We hold a light aluminium door shut with a bought magnetic catch rated at 6 kg, and need the piece on the door that it grips. Measure from the door's flat inner face. With the door shut, the magnet's two pole plates end 10 mm from that face. Each plate is 23 mm high and 1.5 mm thick, and their middles are 8.5 mm apart across the door. The housing round them is 27 mm high and begins 0.8 mm behind their ends.

On one side a steel jamb stands 7 mm from the midline between the poles. Above and below there is 40 mm free each way. The door's inner sheet can carry threads wherever you want them.

The full pull, about 59 N, comes on the piece at every opening, and it is struck at every closing. The lab is dry, but people wipe with water and ethanol. Quantity: 300 a year.

A magnet needs soft iron across both poles with no air gap. So this is a solid block of S235, sawn from bar and 10 mm thick, which fills the distance from door to poles.

The poles span 8.5 + 1.5 = 10 mm. A width of 12 mm covers them with 1 mm to spare on each side and stays 1 mm off the jamb.

Two M3 screws hold it. They are countersunk, because a raised head, 5.6 mm wide, would clear the magnet's housing by only 0.2 mm; if it touched, it would keep the poles away. At 33 mm pitch their 6.7 mm heads begin 13.1 mm from the middle, while the poles end at 11.5 mm, so the contact face stays whole. A length of 48 mm leaves about 4 mm of steel beyond each head.

Paint would add a gap and chip where the magnet strikes, so the block gets 8 µm of zinc.

CAD program (FreeCAD, mm):

```python
"""Catch strike. Zinc-plated steel for the magnet, thick enough to reach it from the door.

z = 0 is the door's inner face, and x runs up the door.
"""

import FreeCAD as App
import Part
from FreeCAD import Vector

STRIKE = (48, 12, 10)
STRIKE_PITCH = 33
M3_CLEAR = 3.4
M3_SINK = 6.72
Z = Vector(0, 0, 1)


def both(size):
    return -size / 2, size / 2


STRIKE_HOLES = [Vector(x, 0, 0) for x in both(STRIKE_PITCH)]

strike = Part.makeBox(*STRIKE, Vector(-STRIKE[0] / 2, -STRIKE[1] / 2, 0))
for p in STRIKE_HOLES:
    top = p + Z * STRIKE[2]
    strike = strike.cut(Part.makeCylinder(M3_CLEAR / 2, STRIKE[2], p))
    # 90 degree countersink: as deep to its tip as its radius
    strike = strike.cut(Part.makeCone(M3_SINK / 2, 0, M3_SINK / 2, top, -Z))

result = strike
Part.show(result)
```
